- Raises and lowers a template arm by hand through a rack and pinion; 94 mm of height a turn.
- Datum: the wheel's seat, 0.5 mm beyond the end of the shaft's bush. The Ø12 shaft stands out 24 mm beyond the wheel's seat and has a 1 mm deep flat, centred 5 mm from that seat.
- Torque to lift, with friction in the slide and a brake: about 3.3 N·m for a small template, 5.7 N·m for the heaviest (estimates).
- Beside the shaft is a round steel hub; its nearest point is 8 mm behind the wheel's seat. Gloved fingers must clear it.
- Used a few times a day, in sparks and grit.
- Five are made each year.

A comfortable one-handed pull is well under 100 N. At Ø94 the rim needs 3.3/0.047 = 70 N for a small template. The heaviest takes 5.7/0.047 = 121 N, which is a job for two hands.

The rim starts 22 mm out from the wheel's seat, which leaves 30 mm to the steel hub for fingers. It is 16 mm wide and 8 mm thick, with 3 mm rounds.

A finger in a work glove is about 25 mm thick. A centre only as long as the 24 mm shaft end would put the rim 11 mm closer; the gap would be 19 mm, some 6 mm short, and the hub could jam the fingers. So the centre is 35 mm long and carries the spokes further out.

For five a year I machine it from a 6061 billet: turned outside, then web, windows and rim rounds milled from both sides. A casting would need a pattern for the same shape. Four spokes, 8 mm thick and tapering outwards, join rim and centre; the open windows give the fingers another hold.

The centre is Ø26 × 35 mm. Its 12 mm bore goes right through and uses the whole 24 mm shaft end; the outer 11 mm stay empty. An M5 set screw, 5 mm from the inner face, bears on the flat.

The model, in OpenSCAD:

```openscad
// Handwheel.

$fn = 180;
eps = 0.01;

LIFT_SHAFT_D = 12;
WHEEL_D = 94;
WHEEL_RIM_D = 78;
WHEEL_RIM_Z = [22, 38];
WHEEL_RIM_R = 3;
WHEEL_WEB_Z = [25, 33];     // the rim leaves 30 mm to the steel hub for gloved fingers
WHEEL_HUB_D = 26;
WHEEL_HUB_L = 35;           // the shaft fills the first 24 mm
WHEEL_HUB_EDGE = 1;
WHEEL_SET_AT = 5;
WHEEL_SET_D = 5;
SPOKES = 4;
SPOKE_ANGLE = 20;
WINDOW_R = 3.5;


module wheel_windows() {
    offset(r = WINDOW_R) offset(delta = -WINDOW_R)
        difference() {
            circle(d = WHEEL_RIM_D - 2);
            circle(d = WHEEL_HUB_D + 4);
            for (k = [0 : SPOKES - 1])
                rotate(SPOKE_ANGLE + k * 360 / SPOKES)
                    polygon([[0, -8], [WHEEL_D / 2, -4], [WHEEL_D / 2, 4], [0, 8]]);
        }
}

module rim() {
    rotate_extrude()
        translate([WHEEL_RIM_D / 2, WHEEL_RIM_Z[0]])
            offset(r = WHEEL_RIM_R) offset(delta = -WHEEL_RIM_R)
                square([(WHEEL_D - WHEEL_RIM_D) / 2, WHEEL_RIM_Z[1] - WHEEL_RIM_Z[0]]);
}

module web() {
    translate([0, 0, WHEEL_WEB_Z[0]])
        linear_extrude(WHEEL_WEB_Z[1] - WHEEL_WEB_Z[0])
            difference() {
                circle(d = WHEEL_RIM_D + 2);
                wheel_windows();
            }
}

module hub() {
    r = WHEEL_HUB_D / 2;
    c = WHEEL_HUB_EDGE;
    rotate_extrude()
        polygon([
            [0, 0], [r - c, 0], [r, c],
            [r, WHEEL_HUB_L - c], [r - c, WHEEL_HUB_L], [0, WHEEL_HUB_L]
        ]);
}

difference() {
    union() {
        rim();
        web();
        hub();
    }

    // shaft bore
    translate([0, 0, -eps])
        cylinder(d = LIFT_SHAFT_D, h = WHEEL_HUB_L + 2 * eps);

    // set screw, through one wall of the hub
    translate([0, 0, WHEEL_SET_AT])
        rotate([-90, 0, 0])
            cylinder(d = WHEEL_SET_D, h = WHEEL_HUB_D / 2 + eps);
}
```
